- The flat base of a 69 kg robot's foot, between two upright ribs and a 3 mm rubber sole glued underneath.
- Datum: the ankle's axis, 28 mm above the ribs' lower edges.
- Ribs: 8 mm thick, from 25 to 33 mm each side of the middle, reaching 185 mm ahead of the ankle and 74 mm behind.
- M4 threads in the ribs' lower edges, 29 mm each side: 140 and 80 mm ahead, 0, and 60 mm behind.
- For balance, support must reach at least 175 mm ahead, 70 mm behind and 40 mm to each side.
- Worst case: the whole weight, 680 N, on a small stone, under the outer edge or midway between the ribs.
- The leg swings it at every step, so mass counts.
- 20 a year.

The ribs do the long bending, so the plate only has to bridge between them and carry its own edge. It is flat 5 mm 6061-T6, laser-cut, with its countersunk holes drilled in a jig.

The outline is 275 × 90 mm, narrowing to 70 mm at the toe. Behind the toe, that leaves 12 mm outside each rib. A 680 N stone at the very edge bends a strip about 24 mm wide: 680 × 12 / (24 × 5² / 6) = 82 MPa, a third of the yield. At 3 mm it would be 227 MPa, too near to it.

Eight M4 screws come from below, with their heads sunk flush so that the sole glues down flat. Three windows between the ribs, 38 mm wide, take out about 70 g where the leg feels it most. They stop 6 mm short of the ribs, so the plate stays whole under them. The bar between the two front windows is only 10 mm wide, and bridges the 50 mm from rib to rib. The same stone under its middle bends it harder than the edge: 680 × 50 / 4 / (10 × 5² / 6) = 204 MPa if its ends could turn freely, and half of that if they were held fast. The screwed-down plate round it holds them in part, so the bar stays under the yield of 276 MPa, but with less in hand than the edge.

The part in CadQuery (millimetres):

```python
"""Foot plate."""

import cadquery as cq

CLEAR = {3: 3.4, 4: 4.5, 5: 5.5, 6: 6.6, 8: 9.0}
ANKLE_H = 36
DECK = 8
TOE, HEEL, FOOT_Y, SOLE_T, FOOT_T = -195, 80, 45, 3, 5
RIB_Y = 25
RIB_SCREWS = (-140, -80, 0, 60)


def countersunk(body, m, points):
    """Clearance holes for ISO 10642 screws, from the workplane of body."""
    return body.pushPoints(points).cskHole(CLEAR[m], 2 * (1.12 * m + 0.05), 90)


FOOT_TOP = SOLE_T + FOOT_T - ANKLE_H


def foot_blank():
    return (
        cq.Workplane("XY", origin=(0, 0, FOOT_TOP - FOOT_T))
        .polyline([
            (TOE, -FOOT_Y + 10),
            (TOE + 45, -FOOT_Y),
            (HEEL, -FOOT_Y),
            (HEEL, FOOT_Y),
            (TOE + 45, FOOT_Y),
            (TOE, FOOT_Y - 10),
        ])
        .close()
        .extrude(FOOT_T)
        .edges("|Z and (not <X) and (not >X)").fillet(60)
        .edges("|Z and <X").fillet(8)
        .edges("|Z and >X").fillet(6)
    )


def rib_screws():
    return [(x, s * (RIB_Y + DECK / 2)) for x in RIB_SCREWS for s in (-1, 1)]


plate = foot_blank()
for x0, x1 in ((-160, -105), (-95, -48), (-20, 20)):
    window = (
        cq.Workplane("XY", origin=((x0 + x1) / 2, 0, FOOT_TOP - FOOT_T))
        .rect(x1 - x0, 2 * (RIB_Y - 6))
        .extrude(FOOT_T)
        .edges("|Z").fillet(8)
    )
    plate = plate.cut(window)

plate = countersunk(plate.faces("<Z").workplane(origin=(0, 0, 0)), 4, rib_screws())

result = plate
```
